- Drives a small survey boat, in fresh water with some weed and grit.
- It turns with the magnet bell of a flooded motor. Datum: the aft face of the fixed motor hub, which is 49 mm across; plus is aft.
- Bell: 44 mm across, from +2 to +44. Its end has two M3 threads, 12 mm each side of the axis, and at right angles to them two 6 mm water outlets, also at 12 mm.
- It runs in a duct of 86 mm bore. Finger rings that don't turn end at +0.5 and begin again at +52; a tail cone begins at +50. The cone and the aft ring are one piece, which comes off aft before the propeller, with two screws.
- Duty: 3,000 rpm, about 48 N thrust and 0.5 N m; the motor's peak is 1.8 N m.
- It turns clockwise seen from astern when going ahead.
- It must come off aft, with hand tools. 60 a year.

Twisted blades on a thin sleeve would need a costly mould, so at this volume I print the propeller in PA12 powder with its axis upright. Nylon also bends before it breaks when grit or weed passes.

The hub is a sleeve over the bell, 49 mm outside to run on flush from the fixed hub. Its 44.3 mm bore leaves 0.3 mm for print tolerance and swelling, and its mouth is flared. The 3 mm end wall takes two M3 screws. At 1.8 N m they carry 1.8 / (2 x 0.012) = 75 N each. Two 6 mm holes continue the bell's outlets, so cooling water keeps moving.

Three blades reach 84 mm, 1 mm short of the duct. Their pitch is 90 mm at every radius, which is 4.5 m/s at 3,000 rpm. They are flat aft and cambered ahead, 3.4 mm thick at radius 28 and 2.8 at 36, with 1 mm edges that print soundly.

CAD program (FreeCAD, mm):

```python
"""Right propeller. Three blades of even pitch on a sleeve that slips over the magnet bell."""

import math

import FreeCAD as App
import Part
from FreeCAD import Vector

HUB_D = 49
BELL_D = 44
BELL_END = 44
BELL_SCREW_R = 12
PROP_D, PROP_PITCH, PROP_Z, PROP_END, BLADE_EDGE = 84, 90, 24, 47, 1
BLADE = [(19, 26, 4), (28, 34, 3.4), (36, 38, 2.8), (44, 37, 2.2)]  # radius, chord, thickness
X, Z = Vector(1, 0, 0), Vector(0, 0, 1)


def turned(*profile):
    """The face that a lathe profile of (radius, z) encloses, to revolve about z."""
    points = [Vector(r, 0, z) for r, z in profile]
    return Part.Face(Part.makePolygon(points + points[:1]))


def blade_section(r, chord, thick):
    """The outline of the blade at radius r, square to x and set at the pitch angle."""
    along = Vector(0, 2 * math.pi * r, PROP_PITCH).normalize()
    across = X.cross(along)

    def point(u, v):
        return Vector(r, 0, PROP_Z) + along * u + across * v

    # a flat face aft and a cambered back
    start, end = point(-chord / 2, 0), point(chord / 2, 0)
    aft = Part.makePolygon([start, point(-chord / 2, BLADE_EDGE), point(chord / 2, BLADE_EDGE), end])
    back = Part.Arc(end, point(0, BLADE_EDGE - thick), start).toShape()
    return Part.Wire(aft.Edges + [back])


hub, bore = HUB_D / 2, BELL_D / 2 + 0.15

blade = Part.makeLoft([blade_section(*section) for section in BLADE], True, False, False, 8)
tip = Part.makeCylinder(PROP_D / 2, 2 * PROP_END, Vector(0, 0, -PROP_END))
blade = blade.common(tip.rotated(Vector(), Z, 180))

propeller = Part.makeCylinder(hub, PROP_END - 1, Vector(0, 0, 1))
propeller = propeller.multiFuse([blade.rotated(Vector(), Z, angle) for angle in (0, 120, 240)])
bell = turned((0, 0), (bore + 1.5, 0), (bore, 1.5), (bore, BELL_END), (0, BELL_END))
propeller = propeller.cut(bell.revolve(Vector(), Z, 360))
for x in (-BELL_SCREW_R, BELL_SCREW_R):
    propeller = propeller.cut(Part.makeCylinder(3.4 / 2, 5, Vector(x, 0, PROP_END), -Z))
for y in (-BELL_SCREW_R, BELL_SCREW_R):  # cooling water leaves here
    propeller = propeller.cut(Part.makeCylinder(3, 5, Vector(0, y, PROP_END), -Z))

result = propeller
Part.show(result)
```
